Owners reach a floor robot's dust bin through a lid in its top. It comes off in one hand and can't be lost inside. Coordinates: x right, y forward from the body's centre, z up from the floor.

- It lies in a round recess of radius 132.7 with its floor at z 76.2, flush with the deck at z 82.
- A fixed cover fills the front of the recess, up to y = -4.6.
- Two magnets, 10 x 1.5, lie flush in the recess's floor at (±95, -68) and should hold it.
- Behind y = -121 the shell has a scoop for fingers, 40 wide, with its floor at z 71.6.
- A loudspeaker sounds through a hole 24 across at (58.5, -91) and must be heard.
- It is pressed and wiped by hand, indoors.
- Needed: 60,000 a year.

Nothing loads this lid but a hand, so ABS is enough, and moulding gives the show face and all the details under it in one shot. It is a part disc of radius 131.5 that ends at y = -5.4. That leaves 1.2 mm round the rim and 0.8 mm to the fixed cover.

The plate is 2.2 mm thick. A 2 mm rim carries it down to the recess, and low ribs, four along y and one across, stiffen the span between.

Over the scoop the rim is cut away, so fingers hook under the plate itself; from the scoop's floor to the plate they have 8.2 mm. Two round seats hold magnets of the same size as the shell's. They meet face to face at z 76.2, where the pull is greatest, and there is no latch to wear.

Nineteen holes of 2.5 mm, all within the 24 mm opening below, let the loudspeaker through.

CAD program (CadQuery, mm):

```python
"""Lid. Lifts off by its rear edge; two pairs of magnets hold it."""

import math
import cadquery as cq

INNER = 2.2
DRAFT = 1
DECK_Z = 82
SPEAKER_AT = (58.5, -91)
LID_R = 131.5
LID_Z = 76.2
LID_SEAM = (-5.4, -4.6)
SCOOP_X = 20
SCOOP_Y = -121
MAGNET_D, MAGNET_T, MAGNETS = 10, 1.5, [(-95, -68), (95, -68)]


def polar(r, degrees, about=(0, 0)):
    return about[0] + r * math.cos(math.radians(degrees)), about[1] + r * math.sin(math.radians(degrees))


def discs(d, z0, z1, points=((0, 0),), draft=DRAFT):
    """Discs drawn from height z0 to z1, narrowing by the draft."""
    return cq.Workplane("XY", origin=(0, 0, z0)).pushPoints(points).circle(d / 2).extrude(z1 - z0, taper=draft)


def rect(x0, x1, y0, y1, z0, z1, draft=DRAFT):
    """A rectangle drawn from height z0 to z1, narrowing by the draft."""
    return (
        cq.Workplane("XY", origin=((x0 + x1) / 2, (y0 + y1) / 2, z0))
        .rect(abs(x1 - x0), abs(y1 - y0))
        .extrude(z1 - z0, taper=draft)
    )


GRILLE = [polar(r, 360 * k / count, SPEAKER_AT) for r, count in ((0, 1), (4.5, 6), (9, 12)) for k in range(count)]

under, edge = DECK_Z - INNER, LID_SEAM[0]

plate = discs(2 * LID_R, DECK_Z, LID_Z).intersect(rect(-160, 160, -160, edge, DECK_Z, LID_Z))
hollow = discs(2 * (LID_R - 2), LID_Z, under).intersect(rect(-160, 160, -160, edge - 2, LID_Z, under))
scoop = rect(2 - SCOOP_X, SCOOP_X - 2, -160, SCOOP_Y, LID_Z, under, 10)  # the fingers hook under the plate
part = plate.cut(hollow).cut(scoop)

ribs = rect(-112, 112, -61.7, -60.3, under, LID_Z + 0.8)
for x in (-105, -75, 75, 105):
    ribs = ribs.union(rect(x - 0.7, x + 0.7, edge - 1, -math.sqrt((LID_R - 1) ** 2 - x**2), under, LID_Z + 0.8))
part = part.union(ribs).union(discs(MAGNET_D + 3, under, LID_Z, MAGNETS))

result = (
    part.copyWorkplane(cq.Workplane("XY", origin=(0, 0, LID_Z)))
    .pushPoints(MAGNETS)
    .circle((MAGNET_D + 0.1) / 2)
    .cutBlind(MAGNET_T)
    .pushPoints(MAGNETS)
    .circle((MAGNET_D - 1.2) / 2)
    .cutBlind(under - LID_Z)
    .pushPoints(GRILLE)
    .circle(2.5 / 2)
    .cutBlind(DECK_Z - LID_Z)
)
```
